Please design the port half of the belly shell under a flooded underwater vehicle's middle body, ten a year. Datum: x to port from the centreline, y aft from the nose, z up, in mm.

The belly has radius 850 with its lowest line at z 100; the side has radius 1,200 and is widest at x 500, z 365; radius 70 joins them. Neighbouring shells meet it at x 0, y 562, y 1,285 and z 365.

M6 threads wait in the frame at (x, y) 200 and 380, 1,031, and 145 and 360, 1,271. An M4 pair, 18 apart, lies at 210, 569.5. Payload bushes of 16 diameter pass at x 72, y 1,090 and 1,240.

On the centreline an 88 diameter velocity log looks down at y 630, and a 100 diameter weight must fall free at y 738. A 190 bore tunnel from (419, 905, 391), rising outboard at 32 degrees, draws its water through the belly under a beam arched from y 810 to 1,000. Another leaves through (408, 678, 375), falling outboard at 55 degrees.

The belly has many openings, about a sixth of this shell's area, so I form one plain curved skin in ASA and rout everything afterwards. Nothing then has to be moulded in, and the wall stays 5.8 mm, enough for flush M6 heads.

The tunnel's inlet decides the largest opening. It runs from the centreline to x 175 and is 180 mm long, inside the 190 mm arch. With 80 mm corners that is about 28,600 mm2, just over the tunnel's own 28,400, so the inlet doesn't throttle it.

Log and weight share one slot, half of it in this shell. It reaches x 54, which leaves 4 mm beside the weight and 10 beside the log. One slot is quicker to rout than two, and has no narrow bridge for the falling weight to catch.

Bush holes are 17 mm, so the payload's load passes by the shell. Both tunnel mouths cross the upper seam; their edges are blended here as far as the seam.

CAD program (CadQuery, mm):

```python
"""Port pan."""

import math
import cadquery as cq

HALF, SPLIT, DECK, KEEL = 500, 365, 564, 100
CROWN_R, BELLY_R, SIDE_R, SHOULDER_R = 1700, 850, 1200, 70
WALL = 5.8
SEAM = 1.5
NOSE_SEAM, COVER_SEAM, JOINT = 562, 1285, 1292
PAN_SQUARE, INLET_X = 60, 175
MOUTH_BLEND = ((-1, 5.2), (2.5, 2.6), (7, 0.8), (14, -0.4))  # out from a tunnel's bore, and under the skin. It is no deeper than the sheet
BELLY_LATCH_X = 210
KEEPER_Y = 569.5
LATCH_SCREW = 9
PLATE = 12.7
BEAM_X = 72
MID_RIB = 1031
LUG = (25.4, 17, 15.875)
LUG_Y = JOINT - PLATE - LUG[1] / 2
SHELL_SCREW_X = {MID_RIB: (200, 380), LUG_Y: (145, 360)}  # on the belly
LOG_Y = 630
LOG_D = 88
DROP_Y = 738
DROP_D = 100
BUSH_D = 16
PAYLOAD_BOLT_Y = (1090, 1240)
BOW_TUNNEL, BOW_SLOPE = (408, 678, 375), -55
SIDE_TUNNEL, SIDE_SLOPE = (419, 905, 391), 32
LINER_D = 200
LINER_WALL = 4.9
LINER_L = 396
MOUTH_D = LINER_D - 2 * LINER_WALL
CLEAR = {3: 3.4, 4: 4.5, 5: 5.5, 6: 6.6, 8: 9, 10: 11, 24: 26}
SIDES = (1, -1)
UP = cq.Vector(0, 0, 1)


def sin(degrees):
    return math.sin(math.radians(degrees))


def cos(degrees):
    return math.cos(math.radians(degrees))


def window(plane, a0, a1, b0, b1, r):
    """A cutter with rounded corners, through the skin at the plane."""
    return (
        cq.Workplane(plane)
        .moveTo((a0 + a1) / 2, (b0 + b1) / 2)
        .rect(a1 - a0 - 2 * r, b1 - b0 - 2 * r)
        .offset2D(r)
        .extrude(40, both=True)
    )


def drill(plane, d, depth, lead=0):
    return cq.Workplane(plane).workplane(offset=lead).circle(d / 2).extrude(-depth - lead)


def countersink(plane, thread, depth, lead=0):
    """For an ISO 10642 head."""
    head, d = 2.24 * thread, CLEAR[thread]
    tool = (
        cq.Workplane("XZ")
        .polyline([(0, lead), (head / 2 + lead, lead), (d / 2, (d - head) / 2), (d / 2, -depth), (0, -depth)])
        .close()
        .revolve(360, (0, 0, 0), (0, 1, 0))
    )
    return cq.Workplane(obj=tool.val().moved(plane.location))


def crossing(a, ra, b, rb):
    """Where two circles cross, to port."""
    length = (b - a).Length
    way = (b - a).normalized()
    along = (ra**2 - rb**2 + length**2) / (2 * length)
    return max(
        (a + way * along + way.cross(UP) * (side * math.sqrt(ra**2 - along**2)) for side in SIDES),
        key=lambda p: p.x,
    )


def slope(a, b):
    return math.degrees(math.atan2(b.y - a.y, b.x - a.x))


def girth():
    """The port half of the midship section, keel to deck: centre, radius and the slope of the normal where each arc ends."""
    belly, side, crown = cq.Vector(0, KEEL + BELLY_R), cq.Vector(HALF - SIDE_R, SPLIT), cq.Vector(0, DECK - CROWN_R)
    bilge = crossing(belly, BELLY_R - SHOULDER_R, side, SIDE_R - SHOULDER_R)
    shoulder = crossing(crown, CROWN_R - SHOULDER_R, side, SIDE_R - SHOULDER_R)
    return [
        (belly, BELLY_R, slope(belly, bilge)),
        (bilge, SHOULDER_R, slope(side, bilge)),
        (side, SIDE_R, slope(side, shoulder)),
        (shoulder, SHOULDER_R, slope(crown, shoulder)),
        (crown, CROWN_R, 90),
    ]


GIRTH = girth()


def hull_point(turn, inset=0):
    """A point of the section, as x and z. Turn 0 is the port side, -90 the keel."""
    centre, radius, _ = next(arc for arc in GIRTH if turn <= arc[2])
    return centre.x + (radius - inset) * cos(turn), centre.y + (radius - inset) * sin(turn)


def hull_seat(x, y):
    """A place on the belly, square to the section."""
    turn = -math.degrees(math.acos(x / BELLY_R))
    px, pz = hull_point(turn)
    return cq.Plane((px, y, pz), (sin(turn), 0, -cos(turn)), (cos(turn), 0, sin(turn)))


def hull_skin():
    """The port half of the belly, keel to side."""
    turns = [-90, GIRTH[0][2], GIRTH[1][2], 0]
    skin = cq.Workplane("XZ").moveTo(*hull_point(-90))
    for a, b in zip(turns, turns[1:]):
        skin = skin.threePointArc(hull_point((a + b) / 2), hull_point(b))
    skin = skin.lineTo(*hull_point(0, WALL))
    turns.reverse()
    for a, b in zip(turns, turns[1:]):
        skin = skin.threePointArc(hull_point((a + b) / 2, WALL), hull_point(b, WALL))
    return skin.close().extrude(-JOINT)


def skin_crossing(start, way, inset):
    """Where a line across the hull leaves its port half, so far under the skin."""
    low = -90
    for centre, radius, high in GIRTH:
        origin = cq.Vector(centre.x, start.y, centre.y)
        ahead = (origin - start).dot(way)
        square = ahead**2 - (origin - start).Length ** 2 + (radius - inset) ** 2
        hit = start + way * (ahead + math.sqrt(max(square, 0)))
        if square > 0 and low <= math.degrees(math.atan2(hit.z - origin.z, hit.x - origin.x)) <= high:
            return hit
        low = high


def mouth_blend(at):
    """The rounded lip where a tunnel meets the skin."""
    turns = range(0, 360, 5)
    rings = []
    for beyond, under in MOUTH_BLEND:
        r = MOUTH_D / 2 + beyond
        points = [skin_crossing(at.toWorldCoords((r * cos(t), r * sin(t), 0)), at.zDir, under) for t in turns]
        edge = cq.Edge.makeSpline(points, periodic=True, parameters=[*turns, 360])
        rings.append(cq.Wire.assembleEdges([edge]))
    return cq.Solid.makeLoft(rings).Faces()[0]


# The ledges of the tunnels: z points out through the mouth, x to the wall that the motor's lead passes
bow = cq.Plane(BOW_TUNNEL, (sin(BOW_SLOPE), 0, -cos(BOW_SLOPE)), (cos(BOW_SLOPE), 0, sin(BOW_SLOPE)))
side = cq.Plane(SIDE_TUNNEL, (-sin(SIDE_SLOPE), 0, cos(SIDE_SLOPE)), (cos(SIDE_SLOPE), 0, sin(SIDE_SLOPE)))

block = (
    cq.Workplane("XY")
    .box(2 * HALF, COVER_SEAM - NOSE_SEAM - 1.5 * SEAM, SPLIT, centered=False)
    .translate((SEAM / 2, NOSE_SEAM + SEAM, -SEAM / 2))
)
pan = hull_skin().intersect(block)

for tunnel in (bow, side):
    pan = pan.cut(drill(tunnel, MOUTH_D, 0, LINER_L))

# The lip parts a sliver from the rim of each mouth; the pan is what remains
for tunnel in (bow, side):
    pieces = pan.val().split(mouth_blend(tunnel)).Solids()
    pan = cq.Workplane(obj=max(pieces, key=lambda piece: piece.Volume()))

# Both side tunnels draw through one opening in the belly
square = hull_seat(PAN_SQUARE, 0)
pan = pan.cut(window(square, PAN_SQUARE - INLET_X, PAN_SQUARE + 120, SIDE_TUNNEL[1] - 90, SIDE_TUNNEL[1] + 90, 80))

# The log looks down through it, and the drop weight falls out.
r = DROP_D / 2 + 4
pan = pan.cut(window(square, PAN_SQUARE - r, PAN_SQUARE + r, LOG_Y - LOG_D / 2 - 3, DROP_Y + r, LOG_D / 2 + 3))

for y in PAYLOAD_BOLT_Y:
    pan = pan.cut(drill(cq.Plane((BEAM_X, y, KEEL), (1, 0, 0), (0, 0, -1)), BUSH_D + 1, 14))

keeper = hull_seat(BELLY_LATCH_X, KEEPER_Y)
for way in SIDES:
    screw = cq.Plane(keeper.toWorldCoords((way * LATCH_SCREW, 0, 0)), keeper.xDir, keeper.zDir)
    pan = pan.cut(drill(screw, CLEAR[4], WALL + 2, 1))

# The shells' screws, sunk until the head is flush on the sloping skin
for y, row in SHELL_SCREW_X.items():
    for x in row:
        pan = pan.cut(countersink(hull_seat(x, y), 6, WALL + 2, 2))

result = pan
```
